Three small dovetail slides in a hand-driven positioner must run without play, and be reset with a key as they wear. One loose strip in each slide fills the gap on one flank.

- Datum: the feed screw's axis. Heights are measured toward the channel's floor.
- Gap: between two parallel 60° flanks, 1.74 mm apart measured across the slide. It is open from −3 to 2.3 mm in height.
- The carriage is 37 mm long in two slides and 38 mm in the third.
- Two M2.5 set screws push squarely across the slide, 20 mm apart, the first 8.5 mm from the end where the strip goes in, at a height of −0.4 mm.
- The strip goes in endways after the slide is in place, and must not creep out in use.
- Worst load: 3 N m on a 24 mm wide dovetail, or 125 N.
- The slides are nickel-plated brass, lightly oiled.
- 450 a year.

The strip rubs on plated brass, so it is phosphor bronze, milled on edge from bar with the sliding face and the back cut in one set-up. That keeps the two faces parallel.

It is 1.6 mm thick across the slide and 4.9 mm high, and slips into the gap freely. A hook at one end meets the face of the carriage and stops it from going too far. The 36.5 mm beyond the hook suits all three carriages. The last 2.5 mm is thinned by up to 0.4 mm, so the nose finds its way past a slide that is already in place.

The set screws would skid on a 60° back. Two flat spot faces, 2.6 mm across, give them a square seat and also keep the gib from creeping out. They leave 1.1 mm of bronze at their middle, and 0.4 mm at the thinner edge.

The full sliding face is 34 × 5.7 mm, and the dovetail's flank covers 5.1 mm of its width. The 125 N acts along the height, so on a 60° flank it presses with 125 / cos 60° = 250 N. That is only 1.4 MPa.

The part in CadQuery (millimetres):

```python
"""Gib. Goes in after the slide, nose first, until its hook meets the carriage; its set screws then find two spot faces.

The origin lies on the slide's flank, at the height of the feed screw's axis and level with the carriage's face under the hook; y is the height."""

import math
import cadquery as cq

PLAY = 0.04  # in running fits, taken off the shaft
DOVE_ANGLE = 60
CARRIAGE_L = 37
LIP_Y = -0.4
GIB_T = 1.6
GIB_L = 36.5
GIB_LOW = -2.8
GIB_HIGH = 2.1
GIB_HOOK, GIB_HOOK_L, GIB_NOSE, GIB_NOSE_L = 3.8, 1.5, 0.4, 2.5
GIB_SCREW = 2.5
GIB_PITCH = 20
GIB_SEAT = 0.95

GIB_SEATS = [(s * GIB_PITCH - CARRIAGE_L) / 2 for s in (-1, 1)]


def gib_face(y):
    """The sliding face of a gib at height y."""
    return y / math.tan(math.radians(DOVE_ANGLE)) + PLAY


def section(thinner=0):
    return [(gib_face(y) + t, y) for y, t in ((GIB_LOW, thinner), (GIB_LOW, GIB_T), (GIB_HOOK, GIB_T), (GIB_HOOK, thinner))]


GIB_BACK = gib_face(GIB_HIGH) + GIB_T

gib = (
    cq.Workplane("XY", origin=(0, 0, GIB_HOOK_L))
    .polyline(section()).close()
    .workplane(offset=GIB_NOSE_L - GIB_L - GIB_HOOK_L)
    .polyline(section()).close()
    .workplane(offset=-GIB_NOSE_L)
    .polyline(section(GIB_NOSE)).close()
    .loft(ruled=True)
)

above = cq.Workplane("XY", origin=(0, GIB_HIGH, -GIB_L)).box(
    2 * GIB_L, 2 * GIB_HOOK - GIB_HIGH, GIB_L, centered=(True, False, False)
)

seats = (
    cq.Workplane("YZ", origin=(GIB_SEAT, 0, 0))
    .pushPoints([(LIP_Y, z) for z in GIB_SEATS])
    .circle((GIB_SCREW + 0.1) / 2)
    .extrude(GIB_BACK - GIB_SEAT)
)

result = gib.cut(above).cut(seats)
```
